Design the piston for a double-acting cylinder of 32 mm bore, 10 bar and 4,000 a year. Its rear face is z = 0, where a separate magnet holder is clamped against it. Its front face, at z 10, meets an elastic ring covering diameters 22.6 to 27.8.

The rod has an 8 mm stud through the piston and a shoulder of 12 mm that bears at z 4.5. At the front stop, a fixed 18 mm nose reaches in to z 6, and 1.2 mm deeper as the ring gives.

Bought seals are a two-way seal 32 x 24 x 3.25 and, for the stud, an 8 x 1.5 O-ring that must pass the M8 thread loosely. A split guide ring, 31.8 outside, 29 inside and 2.5 wide, keeps the piston off the bore. The end blow is 3.1 kN.

The piston needs accurate round grooves and low moving mass, so it is turned from aluminium 6061-T6. At 31.5 mm it stands 0.25 mm off the bore; the guide ring stands only 0.1 mm off and touches first.

The two-way seal sits in a groove 24 mm across and 3.5 wide near the rear. The guide ring has a 29 mm groove, 3.1 wide, near the front.

A 19 mm pocket, 5.5 deep, takes the fixed nose with 0.5 mm all round. Its floor at z 4.5 bears on the rod's shoulder and stays 0.3 mm clear of the nose when the ring gives 1.2 mm. The shoulder bears on about 55 mm², so the blow gives at most 3,100 / 55 = 56 MPa there.

The O-ring lies in a 10.4 mm counterbore, 2 deep and open to the rear. It slips over the thread loosely, and the magnet holder then presses it into place.

CAD program (build123d, mm):

```python
"""Piston. Its rear face lies on z = 0."""

from build123d import *

BORE = 32
MOUTH = 0.3  # chamfer at the mouths of bores and seats
OVERTRAVEL = 1.5  # room past each end of the stroke; the rated blow squeezes a warm buffer by up to 1.2
RING_GROOVE_W = 2
BUFFER_T = 3.5
BUFFER_NECK_L = 1.2
BUFFER_BEAD_L = 0.8
BOSS_L = BUFFER_NECK_L + BUFFER_BEAD_L
NOSE_D, NOSE_L = 18, 5.5  # holds the rod bush, and runs into the piston's pocket
PISTON_D, PISTON_L, PISTON_LAND, PISTON_EDGE = 31.5, 10, 1.2, 0.2
SEAL_ROOT_D = 24
SEAL_GROOVE_W = 3.5
WEAR_ID = 29
WEAR_GROOVE_W = 3.1
WEAR_GROOVE_Z = 2 * PISTON_LAND + SEAL_GROOVE_W
PISTON_POCKET_D = NOSE_D + 1
PISTON_POCKET_DEPTH = NOSE_L + BOSS_L - BUFFER_T + OVERTRAVEL
STUD_RING_SEAT_D = 10.4  # open to the rear: the O-ring passes the thread slack, and the carrier presses it in on the plain stud
STUD_D = 8
ABOVE = (Align.CENTER, Align.CENTER, Align.MIN)


def half_section(*corners):
    """The half section of a round piece, from corners given as (diameter, z)."""
    with BuildSketch(Plane.XZ) as section:
        with BuildLine():
            Polyline(*[(d / 2, z) for d, z in corners], close=True)
        make_face()
    return section.sketch


def seat(d, depth, mouth=MOUTH):
    """What a flat-bottomed seat with a chamfered mouth takes away below z = 0."""
    with BuildPart() as hole:
        revolve(half_section((0, 0), (d + 2 * mouth, 0), (d, -mouth), (d, -depth), (0, -depth)), Axis.Z)
    return hole.part


with BuildPart() as piston:
    Cylinder(PISTON_D / 2, PISTON_L, align=ABOVE)
    chamfer(piston.edges().filter_by(GeomType.CIRCLE), PISTON_EDGE)
    for root, z, width in ((SEAL_ROOT_D, PISTON_LAND, SEAL_GROOVE_W), (WEAR_ID, WEAR_GROOVE_Z, WEAR_GROOVE_W)):
        revolve(half_section((root, z), (BORE, z), (BORE, z + width), (root, z + width)), Axis.Z, mode=Mode.SUBTRACT)
    with Locations((0, 0, PISTON_L)):
        add(seat(PISTON_POCKET_D, PISTON_POCKET_DEPTH), mode=Mode.SUBTRACT)
        with Locations((0, 0, -PISTON_POCKET_DEPTH)):
            add(seat(STUD_D, PISTON_L), mode=Mode.SUBTRACT)
    with Locations(Rot(180, 0, 0)):
        add(seat(STUD_RING_SEAT_D, RING_GROOVE_W), mode=Mode.SUBTRACT)

result = piston.part
```
